Two 3 mm plates of a drone's body are held 46 mm apart, and a moulded shell is screwed down through both. A spacer stands at each of eight screws. A ninth stands on top of the upper plate and carries a 50 g satellite receiver 46 mm above it.

- One part for all nine places; 1,800 a year.
- An M4 screw passes through it.
- It must stay in the upper plate, in a 7 mm hole, while the body is put together, since nobody can reach between the plates.
- Nothing may stand proud of the upper plate's far face, where the shell's boss or a washer seats.
- The lower plate has a 5 mm hole at each screw.
- Inside a sealed body, with vibration from the rotors.

A turned 6061 bush does this. The body is 9 mm across and 46 mm long, with a 5 mm bore that clears the M4 screw and matches the lower plate's hole. That leaves a 2 mm wall and 44 mm² to carry the screw's clamping force.

One end steps down to a 7.04 mm spigot, which is pressed into the plate's 7 mm hole. It holds the spacer during assembly, and the 9 mm shoulder sets the distance. The spigot is 2.8 mm long in a 3 mm plate, so it stays 0.2 mm below the far face. A short chamfer starts it in the hole.

Because the spigot holds it either way up, the same piece also serves as the receiver's mast.

The model, in CadQuery:

```python
"""Frame spacer."""

import cadquery as cq

PRESS = 0.02  # the spigot's radius is so much over the hole's
PLATE_T = 3
ROOT_H = 46  # between the plates
PLATE_SPIGOT_L = PLATE_T - 0.2
SPACER_D, SPACER_SPIGOT_D, SHELL_HOLE = 9, 7, 5  # the coarse hole takes up the moulded shell's scatter


def frame_spacer_outline():
    """Drawn as the receiver's mast stands, its spigot below z = 0 and pressed into the upper plate; between the plates it is turned over."""
    bore, spigot = SHELL_HOLE / 2, SPACER_SPIGOT_D / 2 + PRESS
    return [(bore, -PLATE_SPIGOT_L), (spigot - 0.3, -PLATE_SPIGOT_L), (spigot, 0.5 - PLATE_SPIGOT_L), (spigot, 0), (SPACER_D / 2, 0), (SPACER_D / 2, ROOT_H), (bore, ROOT_H)]


spacer = (
    cq.Workplane("XZ")
    .polyline(frame_spacer_outline())
    .close()
    .revolve(360, (0, 0, 0), (0, 1, 0))
)

result = spacer
```
